A lift column with a robot arm on it has to stand firmly on a steel floor plate, and this part joins the two. The datum is the column's axis at the floor plate's top, with y to the rear. The column's section is 160 wide and 140 deep, with lips to x = ±92 at its front edge; its lower end has M10 threads, 24 deep, at (±68, -32) and (±65, 55). The floor plate is 12 thick, can be tapped anywhere, and ends 115 behind the axis and 264 beside it.

Covers close a space in front of the column, and a strip there, whose rear face is at y = -149, needs an M5 fixing 10 mm up. The arm tips the column sideways with up to 1,400 N m. The column is fitted to this part first and then set on the floor plate from above. Yearly need: 80.

I use a plain slab of S235, 224 by 245 by 20 mm, sawn from flat bar, drilled in a jig and powder coated. A welded foot with ribs would save little steel and could distort under the column.

The column's four M10 screws come from below. Their heads are 10 high and sit in Ø18 counterbores 11 deep, so the underside stays flat on the floor plate and 9 mm remains under each head. Six more M10 screws go down into the floor plate at x = ±96, which leaves 8 mm between a head and the column's flank. The two rows are 192 apart, so 1,400 N m pulls one row with 7.3 kN, about 2.4 kN a screw.

The slab runs forward to y = -149, where it closes the covered space from below and takes the strip's M5 thread in its front edge. At the rear it ends at 96, inside the floor plate.

CAD program (OpenSCAD, mm):

```openscad
// Column foot.

$fn = 96;
eps = 0.01;

M5_PITCH = 0.8;
M10_CLEARANCE = 11;

FOOT_THICK = 20;
COLUMN_FACE = 480;
COLUMN_DEEP = 140;
COLUMN_Y = COLUMN_FACE + COLUMN_DEEP / 2;
COLUMN_PORTS = [for (s = [1, -1], p = [[68, -32], [65, 55]]) [s * p[0], p[1]]];
FOOT_SCREWS = [for (x = [-96, 96], y = [-38, 20, 78]) [x, y]];
FOOT_WIDE = 224;
FOOT_BACK = 96;
BLOCK_HIGH = 40;
CARRIAGE_THICK = 20;
CARRIAGE_FACE = COLUMN_FACE - BLOCK_HIGH - CARRIAGE_THICK;
PLATFORM_THICK = 12;
BACK_PLATE_FACE = CARRIAGE_FACE - PLATFORM_THICK;
HOUSING_SHEET = 3;
HOUSING_FRONT = BACK_PLATE_FACE - 10;
HOUSING_INSIDE = HOUSING_FRONT + HOUSING_SHEET;
PLATE_FRONT = HOUSING_INSIDE - COLUMN_Y;  // the slab's front edge, from the column's axis

// A blind tapped hole, up along z from the origin, with its tap drill's tip.
module tapped(d, pitch, depth) {
    core = d - pitch;
    bottom = depth + 2 * pitch;
    rotate_extrude()
        polygon([
            [0, -eps], [d / 2, -eps], [d / 2, depth],
            [core / 2, depth], [core / 2, bottom],
            [0, bottom + 0.18 * core]
        ]);
}

difference() {
    translate([-FOOT_WIDE / 2, PLATE_FRONT, 0])
        cube([FOOT_WIDE, FOOT_BACK - PLATE_FRONT, FOOT_THICK]);

    // flat-bottomed counterbores, from below
    for (p = COLUMN_PORTS)
        translate([p[0], p[1], -eps])
            cylinder(d = 18, h = 11 + eps);

    // Holes through a flat plate.
    for (p = concat(COLUMN_PORTS, FOOT_SCREWS))
        translate([p[0], p[1], -eps])
            cylinder(d = M10_CLEARANCE, h = FOOT_THICK + 2 * eps);

    translate([0, PLATE_FRONT, FOOT_THICK / 2])
        rotate([-90, 0, 0])
            tapped(5, M5_PITCH, 10);
}
```
